Grit on an encoder's glass disc means a returned motor, so the encoder gets a cap of its own inside the rear cover. Zero is the back face of its circuit board, on the shaft axis. The board is 46.6 across and 1.6 thick, and an open 7 mm hole in its middle leads to the disc. In front of it the encoder body's round skirt, 47 across, goes on for 5.3. Parts on the board's back stand up to 3.2 high. At (-22.3, 0) a socket takes a plug from the side, 7 wide, which lies 0.1 to 2.8 behind the board and sticks out to x = -24.3. Two of the board's four screw places are free for the cap: radius 20.5, at 135 and 315 degrees, with pilot holes for 2.2 mm tapping screws in the skirt. Wires circle outside radius 26, and the rear cover's floor is 8.6 behind zero. The air reaches 97 °C. 50,000 a year.

At 97 °C polycarbonate keeps its shape, and a flame-rated grade suits a cap over live electronics. It is moulded with 1.2 walls.

The cap slips over the skirt with a 47.2 bore and covers 4.2 mm of it, so dust has a long narrow way in there. A step inside meets the board's edge and sets the depth. The floor's inner face is then 4.2 behind the board, 1 mm clear of its tallest part, and the outside is 5.4 behind it.

Two hollow posts stand on the board at the free screw places. The screws' heads sink into them from behind, and each screw goes through cap and board into the skirt, so the cap needs no threads of its own. The plug's notch is about 9 wide and runs out to the rim, so the mould opens straight without a slide. It leaves about 1 mm open on each side of the plug and 0.6 behind it, and by itself that would let grit through to the disc by the hole in the board. So once the plug is in, a bead of neutral-cure silicone fills the notch all round it, up to the board's edge. It is an alkoxy grade for electronics, which spares polycarbonate and copper, and it skins over before the rear cover goes on. Whoever unplugs the encoder later cuts the bead and lays a new one.

The model, in build123d:

```python
"""Dust cap. Slips over the body's skirt until its step meets the board, and shares two of the board's screws; z = 0 is its back."""

from build123d import *

M2_CLEAR = 2.4
BOARD_T = 1.6
ENCODER_Z = 18
ENCODER_D = 47
SKIRT_H = 5.3
BOARD_SCREW_R = 20.5
ENCODER_BOARD_Z = ENCODER_Z - SKIRT_H
DUST_CAP_Z, DUST_CAP_H, DUST_CAP_WALL, DUST_CAP_SCREW_ANGLE = 5.7, 11.2, 1.2, 135
DUST_CAP_STEP = ENCODER_BOARD_Z - BOARD_T - DUST_CAP_Z
UP = (Align.CENTER, Align.CENTER, Align.MIN)


def plug_notch():
    """Wider than the plug; a bead of silicone closes it once the plug is in."""
    with BuildSketch(Plane.YZ.offset(3 - ENCODER_D / 2)) as notch:
        Polygon((-4.4, 2), (4.4, 2), (4.8, DUST_CAP_H), (-4.8, DUST_CAP_H), align=None)
    return notch.sketch


wall, step, bore = DUST_CAP_WALL, DUST_CAP_STEP, ENCODER_D / 2 + 0.1
with BuildPart() as cap:
    with BuildSketch(Plane.XZ) as section:
        Polygon((0, 0), (bore + wall - 0.2, 0), (bore + wall + 0.1, DUST_CAP_H), (bore + 0.4, DUST_CAP_H), (bore + 0.1, DUST_CAP_H - 0.8),
                (bore, step), (bore - 0.7, step), (bore - 0.8, wall), (0, wall), align=None)
        fillet([v for v in section.vertices() if v.X > 1 and v.Y < wall + 0.1], 0.6)
    revolve(axis=Axis.Z)
    with PolarLocations(BOARD_SCREW_R, 2, DUST_CAP_SCREW_ANGLE):
        Cone(3.5, 3.3, step, align=UP)
        Cone(2.45, 2.3, step - wall, align=UP, mode=Mode.SUBTRACT)
        Hole(M2_CLEAR / 2)
    extrude(plug_notch(), -8, mode=Mode.SUBTRACT)

result = cap.part
```
